Inside a pressure chamber, a 1.3 kg fan hangs from four rubber mounts, and a carrier has to link the two. From the fan's axis and its motor's lower face, the motor has four M4 threads on a 58 mm circle, at 45° to the axes. Its wheel is 220 mm across, turns between 17 and 63 mm up, and blows outward all round. The mounts end 58.5 mm up in M4 studs at ±137 mm across and ±28 mm front to back. A filter lies 11.5 mm below the motor face. Three leads need a push-in tie in a 4.5 mm hole near the wheel's rim, at 100 and 30 mm. The air is filtered only coarsely; 1,000 a year.

A strap passes under the motor, up both sides of the wheel and out to the mounts. It is cut and bent as a hat from 2 mm galvanised DX51D, which needs no painting.

The legs are 250 mm apart outside, so the wheel has 13 mm on each side. They are 80 mm wide: enough for the 56 mm stud spacing, while most of the wheel's rim still blows freely. The feet turn outward by 21 mm under the mounts.

The fan's 13 N, midway between mounts 274 mm apart, gives 13 x 274/4 = 890 N·mm. Over a modulus of 80 x 2²/6 = 53 mm³, that is 17 MPa.

The strap takes 2 mm of the space above the filter, leaving 9.5 mm for screw heads. All nine holes are 4.5 mm: four for the motor, four for the mounts and one for the tie.

CAD program (CadQuery, mm):

```python
"""Fan bracket."""

import cadquery as cq

HEIGHT = 681
SHEET, THIN, HEAVY = 1.2, 1, 2  # gauges; every inside bend radius is one thickness
CLEAR = {2.2: 2.6, 3: 3.4, 4: 4.5, 5: 5.5}
HOOD_H = 172
HOOD_Z = HEIGHT - HOOD_H
CEILING = HOOD_Z + SHEET
PILLAR_H = 55
SEAT_Z = CEILING + THIN
FLANGE_Z = SEAT_Z + PILLAR_H
PLENUM_H = 83
PLENUM_T = 1.5
TRAY_Z = FLANGE_Z + PLENUM_H
RING_H = 14
FAN_H = 63
FAN_LAP = 2
MOTOR_PCD = 58
FAN_Z = TRAY_Z - RING_H + FAN_LAP - FAN_H
MOUNT_H = 15
BRACKET_SPAN, BRACKET_W, BRACKET_FOOT, BRACKET_PITCH = 250, 80, 21, (274, 56)
BRACKET_Z = TRAY_Z - PLENUM_T - MOUNT_H
FAN_TIE = (100, 30)


def hat(width, height, brim, length, t):
    """Hat section bent from sheet, standing on z = 0 and running along y."""
    outer, inner, end = width / 2, width / 2 - t, width / 2 + brim
    half = [(outer, 0), (outer, height - t), (end, height - t), (end, height), (inner, height), (inner, t)]
    bends = (outer + t, length)
    return (
        cq.Workplane("XZ")
        .polyline(half + [(-x, z) for x, z in half[::-1]])
        .close()
        .extrude(length / 2, both=True)
        # inside of the bends
        .edges("|Y")
        .edges(cq.selectors.BoxSelector((-bends[0], -bends[1], t / 2), (bends[0], bends[1], height - t / 2)))
        .fillet(t)
        # outside of the bends
        .edges("|Y and (<Z or >Z)")
        .edges(cq.selectors.BoxSelector((-bends[0], -bends[1], -t), (bends[0], bends[1], height + t)))
        .fillet(2 * t)
    )


rise = BRACKET_Z - FAN_Z
bracket = hat(BRACKET_SPAN, rise + HEAVY, BRACKET_FOOT, BRACKET_W, HEAVY).translate((0, 0, -HEAVY))

holes = (
    cq.Workplane("XY", origin=(0, 0, -2 * HEAVY))
    .rarray(*BRACKET_PITCH, 2, 2)
    .circle(CLEAR[4] / 2)
    .extrude(rise + 4 * HEAVY)
    .polarArray(MOTOR_PCD / 2, 45, 360, 4)
    .circle(CLEAR[4] / 2)
    .extrude(rise + 4 * HEAVY)
    .pushPoints([FAN_TIE])
    .circle(CLEAR[4] / 2)
    .extrude(rise + 4 * HEAVY)
)

result = bracket.cut(holes)
```
